On each flank of a small tracked robot a pod houses one battery and a side camera, in rain and mud. Measure x from the hull's middle, y up from the ground and z out from the hull's side, which runs from y 28 to 129. The hull offers M4 threads at x ±63.5, y 40 and 112, the upper two with recesses 8.1 mm across and 2 mm deep, and a foam gasket squeezed to 2 mm. The 0.75 kg pack, 112 x 62 x 71 mm, slides in from outside, centred on y 64, from z 2 to 73. A 144 x 70 mm door seals on the pod at z 62, around the pack, with M4 thumb screws at x ±62.5, y 64. The camera, 44 x 20 x 7 mm with an M16 stem and nut behind, sits flush at y 110.5. Track parts leave x ±73.5 and y 22.5 to 137. We need 300 a year.

This is a deep, thin box with many seats, and 300 a year justify a mould. ASA stands sun and knocks. Walls are 2.3 mm, with 0.7 degrees of draft from the open hull side.

The four screw wells stand directly on the hull, so the screws clamp plastic on metal and the foam keeps its 2 mm. Only the upper wells carry 7.9 mm spigots, so the pod seats one way up. Webs tie the wells to the end walls.

The mouth is 113 x 62.4 mm. Ribs at x ±40 guide the pack above and below with 0.2 mm of play at the mouth, growing inward with their draft. The thumb screws' inserts sit in 5.6 mm holes, 9 mm deep, in bosses that stay closed behind by 2 mm, so no water follows the thread. M4 heat-set inserts ask for about that size: 5 mm holes would be 0.6 mm too tight, and the melted plastic would strain the bosses or well up into the threads. The 10.6 mm bosses taper inward, and keep 2.4 mm of wall at the holes' floor. The camera lies in a 7 mm recess with a 2.5 mm floor for its nut to clamp.

The model, in FreeCAD:

```python
"""Battery pod."""

import math
import FreeCAD as App
import Part
from FreeCAD import Vector

CLEAR = {2: 2.4, 2.5: 2.9, 3: 3.4, 4: 4.5, 5: 5.5}


def four(x, y, x0=0, y0=0):
    return [(x0 + x, y0 + y), (x0 - x, y0 + y), (x0 - x, y0 - y), (x0 + x, y0 - y)]


BELLY_Z = 28
RIM_Z = 129
WALL = 2.5
RIB_X = 63.5  # the hull's threads for the pod's screws lie at this x, on both sides of the middle
FOAM, GASKET_GAP = 3, 2  # closed-cell gaskets, free and squeezed
SPIGOT = (8, 1.6)
SIDE_CAMERA_Z = 110.5
CAMERA_FACE, CAMERA_HEAD, PANEL_HOLE = (44, 20), 7, 16.2
POD_X, POD_DEPTH, POD_BEVEL = 73, 62, 6
POD_SCREWS, POD_DRAFT, POD_WALL = four(RIB_X, 36, 0, 76), 0.7, 2.3
BATTERY, BATTERY_Z = (112, 62, 71), 64  # BB-2557 military pack: it slides in through the door, socket first
DOOR_SCREWS = [(x, BATTERY_Z) for x in (-62.5, 62.5)]


def rect(x0, x1, y0, y1, r, z):
    """A closed wire at height z, with its corners rounded to r."""
    if not r:
        points = [(x0, y0), (x1, y0), (x1, y1), (x0, y1), (x0, y0)]
        return Part.makePolygon([Vector(x, y, z) for x, y in points])
    arcs = []
    for x, y, start in ((x1 - r, y0 + r, -90), (x1 - r, y1 - r, 0), (x0 + r, y1 - r, 90), (x0 + r, y0 + r, 180)):
        angles = [math.radians(start + turn) for turn in (0, 45, 90)]
        arcs.append([Vector(x + r * math.cos(a), y + r * math.sin(a), z) for a in angles])
    edges = []
    for k, arc in enumerate(arcs):
        edges.append(Part.Arc(*arc).toShape())
        edges.append(Part.LineSegment(arc[2], arcs[(k + 1) % 4][0]).toShape())
    return Part.Wire(edges)


def oblong(long, wide, r=0, at=(0, 0)):
    """The sides and corner radius of a rectangle centred on a point."""
    return at[0] - long / 2, at[0] + long / 2, at[1] - wide / 2, at[1] + wide / 2, r


def disc(diameter, points, z0, z1):
    return [Part.makeCylinder(diameter / 2, z1 - z0, Vector(x, y, z0)) for x, y in points]


def drafted(sides, z0, z1, degrees):
    """A pad that narrows from z0 toward z1."""
    x0, x1, y0, y1, r = sides
    d = abs(z1 - z0) * math.tan(math.radians(degrees))
    end = rect(x0 + d, x1 - d, y0 + d, y1 - d, r - d if r else 0, z1)
    return Part.makeLoft([rect(x0, x1, y0, y1, r, z0), end], True, True)


def camera_window(grow, height=0):
    return oblong(CAMERA_FACE[0] + 2 * grow, CAMERA_FACE[1] + 2 * grow, 8 + grow, (0, height))


def battery_mouth():
    return oblong(BATTERY[0] + 1, BATTERY[1] + 0.4, 2, (0, BATTERY_Z))


def body(inset):
    top, out, bevel = RIM_Z - inset, POD_DEPTH - inset, POD_BEVEL - 0.6 * inset
    block = drafted((inset - POD_X, POD_X - inset, BELLY_Z + inset, top, 4.5 - inset), GASKET_GAP, out, POD_DRAFT)
    points = [(top, out - bevel), (top, out), (top - bevel, out), (top, out - bevel)]
    corner = Part.Face(Part.makePolygon([Vector(-POD_X, y, z) for y, z in points]))
    return block.cut(corner.extrude(Vector(2 * POD_X, 0, 0)))


outside, inside, seat_z = body(0), body(POD_WALL), POD_DEPTH - CAMERA_HEAD

# what stays standing in the cavity
inner = []
for x in (-40, 40):  # ribs guide the pack
    for low, high in ((BELLY_Z, BATTERY_Z - BATTERY[1] / 2 - 0.2), (BATTERY_Z + BATTERY[1] / 2 + 0.2, RIM_Z)):
        inner.append(drafted((x - 1.1, x + 1.1, low, high, 0), POD_DEPTH - POD_WALL, FOAM + 3, 0.55))
for x, y in POD_SCREWS:  # webs tie the screw wells to the end walls
    web = oblong(POD_X - RIB_X, 9, 0, (math.copysign(POD_X + RIB_X, x) / 2, y))
    inner.append(drafted(web, POD_DEPTH - POD_WALL, FOAM, 0.55))
boss = 11 - POD_WALL
for x, y in DOOR_SCREWS:
    tip = 10.6 / 2 - boss * math.tan(math.radians(1))
    inner.append(Part.makeCone(tip, 10.6 / 2, boss, Vector(x, y, POD_DEPTH - 11)))
pod = outside.cut(inside.cut(inner))

added = disc(SPIGOT[0] - 0.1, POD_SCREWS[:2], -SPIGOT[1], 0)  # on the upper wells only, so that it seats one way up
removed = disc(CLEAR[4], POD_SCREWS, -SPIGOT[1], 3)
for x, y in POD_SCREWS:  # the screw wells stand on the hull
    added.append(Part.makeCone(12.2 / 2, 13.4 / 2, POD_DEPTH - 1, Vector(x, y, 0)))
    removed.append(Part.makeCone(8 / 2, 9.2 / 2, POD_DEPTH - 3, Vector(x, y, 3)))
mouth = Part.Face(rect(*battery_mouth(), POD_DEPTH - POD_WALL))
removed.append(mouth.extrude(Vector(0, 0, POD_WALL)))
removed += disc(5.6, DOOR_SCREWS, POD_DEPTH - 9, POD_DEPTH)  # for M4 heat-set inserts
added.append(drafted(camera_window(2.6, SIDE_CAMERA_Z), POD_DEPTH - 2, seat_z - WALL, 1))
removed.append(drafted(camera_window(0.5, SIDE_CAMERA_Z), POD_DEPTH, seat_z, 1))
removed += disc(PANEL_HOLE, [(0, SIDE_CAMERA_Z)], seat_z - WALL, seat_z)

pod = pod.multiFuse(added).removeSplitter()
result = pod.cut(removed).removeSplitter()
Part.show(result)
```
